This arm is one of four that carry a crawler's camera on a parallelogram lift. It links a post on the hull to one on the camera carrier.

x runs along the arm from the hull pivot, y up across it, z out from the crawler's midplane.

- Pivots 329 mm apart; journals 10 mm across.
- Hull post: shoulder at z 66. Carrier post: shoulder at z 70. Retaining caps on both at z 79.2.
- Plastic bushes: 13 mm outside, 8 long, with a 0.9 mm flange against the shoulder.
- Load: 0.8 kN along the arm, push or pull, from 100 N on the folded camera.
- Travel 44°.
- Below it, a handle lug comes to y −12 near x 137 when folded, and a lamp's corner to (296, −12) when raised. The neighbouring arm's face is at z 66 near the hull.
- Wet, gritty; 200 a year.

The load runs along the arm, so buckling sideways is what to check. I mill it from 6061 plate. Over most of its length it is 8 mm thick and about 25 high: π² × 69,000 × 1,050 / 329² gives over 6 kN, against 0.8.

The outer face is flat at z 79 from end to end, 0.2 mm inside the caps. The two shoulders are 4 mm apart, so the inner face steps instead: the arm is 12 mm thick from the hull pivot to about x 110 and 8 mm beyond. That spares the arm a joggle.

The lower edge stays between y −8 and −11 along the span, which clears the lug and the lamp's corner. Height is added on top, where there is room, up to nearly y 20. The carrier end is rounded to 14 mm radius about its pivot, and the hull end to 10. Both bores are 13 mm for the bushes, and the outer edges are chamfered by 1 mm.

The model, in build123d:

```python
"""Right lower arm."""

import math
from build123d import *

ARM = 329
LOWER_Y = (71, 79)
LOWER_BASE_Y = 67
BUSH_D = 13
ARM_EDGE = 1
X, Y, Z = Vector(1, 0, 0), Vector(0, 1, 0), Vector(0, 0, 1)
CUT = Mode.SUBTRACT


def outline(points):
    """A face through (u, v) corners. (u, v, r) rounds that corner; (u, v, "arc") is a point on an arc between its neighbours."""
    spots, path = [Vector(p[0], p[1]) for p in points], []
    for k, point in enumerate(points):
        here = spots[k]
        if len(point) == 2 or point[2] == "arc":
            path.append((here, len(point) == 3))
            continue
        a, b = (spots[k - 1] - here).normalized(), (spots[(k + 1) % len(spots)] - here).normalized()
        half = math.radians(a.get_angle(b)) / 2
        leg, middle = point[2] / math.tan(half), point[2] / math.sin(half) - point[2]
        path += [(here + a * leg, False), (here + (a + b).normalized() * middle, True), (here + b * leg, False)]
    edges = []
    for k, (here, on_arc) in enumerate(path):
        after, after_on_arc = path[(k + 1) % len(path)]
        if on_arc:
            edges.append(Edge.make_three_point_arc(path[k - 1][0], here, after))
        elif not after_on_arc and (after - here).length > 1e-6:
            edges.append(Edge.make_line(here, after))
    return Face(Wire(edges))


def plane_at(axis, level):
    """Sketch planes: (y, z) across x, (x, z) across y, (x, y) across z."""
    return {"x": Plane.YZ.offset(level), "y": Plane.XZ.offset(-level), "z": Plane.XY.offset(level)}[axis]


def slab(sketch, axis, start, end, mode=Mode.ADD):
    """Extrudes a sketch, or several, along an axis from start to end."""
    faces = [plane_at(axis, start) * f for f in (sketch if isinstance(sketch, list) else [sketch])]
    extrude(faces, abs(end - start), dir={"x": X, "y": Y, "z": Z}[axis] * math.copysign(1, end - start), mode=mode)


def bored(places, way, profile, mode=CUT):
    """A round feature of (radius, depth) corners at each place, going in along way."""
    tool = Solid.revolve(Plane.XZ * outline([(0, profile[0][1]), *profile, (0, profile[-1][1])]), 360, Axis.Z)
    add([Plane(p, z_dir=way) * tool for p in places], mode=mode)


def drilled(places, way, d, depth):
    bored(places, way, [(d / 2, 0), (d / 2, depth)])


def lower_arm(side):
    arm_in, arm_out = LOWER_Y
    nose = ARM - math.sqrt(14**2 - 11**2)
    plan = outline([(0, 10), (-10, 0, "arc"), (0, -10), (100, -8), (nose, -11), (ARM + 14, 0, "arc"), (ARM, 14), (75, 20, 150)])
    slab(plan.fillet_2d(8.5, [plan.vertices().sort_by_distance((nose, -11, 0))[0]]), "z", side * LOWER_BASE_Y, side * arm_out)
    chamfer(edges().filter_by_position(Axis.Z, side * arm_out - 0.1, side * arm_out + 0.1), ARM_EDGE)
    slab(outline([(x, side * z) for x, z in ((108, LOWER_BASE_Y), (112, arm_in), (ARM + 20, arm_in), (ARM + 20, LOWER_BASE_Y))]), "y", -30, 30, CUT)
    drilled([(x, 0, side * arm_out) for x in (0, ARM)], -side * Z, BUSH_D, arm_out - LOWER_BASE_Y)


with BuildPart() as part:
    lower_arm(1)

result = part.part
```
